- Catches a 64 kg lift trolley if its chain breaks. Two work together: 300 a year.
- Datum: axis of their common 12 mm shaft; X rearward, Z up; Y outward from the trolley's side plate. The pawl must turn with the shaft.
- Rack: a 4 mm mild-steel flange at X −35.5 to −31.5. Its edge is at Y 5, with notches 30 high and 10 deep at 50 pitch.
- Stop pin on the trolley: 12 across, at X −11, Z −71.
- Holding pin for assembly: 6 across, at X 15.5, Z −70.
- At rest the pawl stays at least 3 clear of the rack. The channel's rear wall is at X 31.5. Rollers lie above Z 55 and below Z −115.
- Shock: about 6 kN, if one pawl lands first.
- Years of standing still, then one sure catch.

The pawl must hold by shape, not by its spring. The tooth pushes the nose up, which turns the pawl further in until its round heel, 72 mm from the shaft, meets the stop pin. The shaft then carries no holding torque.

From rest to catch it swings 19°. The nose's underside is cut at that angle, so it lands flat. At rest the nose is 4 mm off the flange; swung in, it passes through the full 4 mm of it.

The pawl is 12 thick and runs 0.8 off the trolley, so it covers 7.8 mm of the tooth: 6,000 / (7.8 × 4) = 192 MPa. Wear steel of 450 HB keeps the nose's edge, and the softer tooth gives first. The profile is laser-cut from flat plate. The shaft hole is reamed, and a 4 mm cross hole takes a pin that locks pawl and shaft.

The model, in FreeCAD:

```python
"""Pawl. If the chain goes slack its nose swings into the guide's rack and lands flat on a tooth, and its heel meets the stop.

The carriage drops about 57 at most: one pitch of 50, and 7 more if the nose just misses a tooth, since it still rises as it swings in.
Here the shaft's axis lies at x 109.5, z 575, and y = 0 is the middle of the pawl's thickness, 6.8 outward from the trolley's side plate."""

import math
import FreeCAD as App
import Part
from FreeCAD import Vector

X = Vector(1, 0, 0)
Y = Vector(0, 1, 0)
MAST_REAR_X = 145


def polar(r, angle):
    return r * math.cos(math.radians(angle)), r * math.sin(math.radians(angle))


GUIDE_X = (74, MAST_REAR_X)
ROLLER_X = sum(GUIDE_X) / 2
PAWL_AT, PAWL_SHAFT, PAWL_T, PAWL_HUB, PAWL_TIP, PAWL_HEEL = (ROLLER_X, 575), 12, 12, 13, (44, 53), (72, 18)  # tip and heel: reach, angle
PAWL_NOSE = (42, 49.5)
PAWL_SWING = 19
HEEL_D = 8
HEEL = (PAWL_AT[0] + polar(*PAWL_HEEL)[1], PAWL_AT[1] - polar(*PAWL_HEEL)[0])


def pad(corners, t):
    """A plate through corners (x, z), or (x, z, radius) where they are rounded."""
    points = [Vector(c[0], -t / 2, c[1]) for c in corners]
    plate = Part.Face(Part.makePolygon(points + points[:1])).extrude(Y * t)
    for x, z, radius in (c for c in corners if len(c) == 3):
        edges = [e for e in plate.Edges if e.CenterOfMass.distanceToPoint(Vector(x, 0, z)) < 0.01]
        plate = plate.makeFillet(radius, edges)
    return plate


def hole(d, point, way, depth):
    """A hole that enters at the point and runs along way."""
    return Part.makeCylinder(d / 2, depth + 1, point - way * 0.5, way)


def pawl_hub(t, limb):
    """A plate with a pinned hub round the pawls' shaft, and a limb (x, z) below it."""
    (x, z), r = PAWL_AT, PAWL_HUB
    plate = pad([(x - r, z - 5), (x - r, z + r, 8), (x + r, z + r, 8), (x + r, z - r), *limb], t)
    plate = plate.cut(hole(PAWL_SHAFT, Vector(x, -t / 2, z), Y, t))
    return plate.cut(hole(4, Vector(x - r, 0, z), X, 2 * r))


(x, z), r = PAWL_AT, HEEL_D / 2
tip, nose_top = [(x - u, z - v) for u, v in (polar(*PAWL_TIP), polar(*PAWL_NOSE))]
throat = (x, tip[1] + (x - tip[0]) * math.tan(math.radians(PAWL_SWING)), 4)
u, v = polar(r, PAWL_HEEL[1])
part = pawl_hub(PAWL_T, [(HEEL[0] + u, HEEL[1] + v), (HEEL[0] - u, HEEL[1] - v), throat, tip, nose_top])
heel = Part.makeCylinder(r, PAWL_T, Vector(HEEL[0], -PAWL_T / 2, HEEL[1]), Y)

result = part.fuse(heel).removeSplitter()
Part.show(result)
```
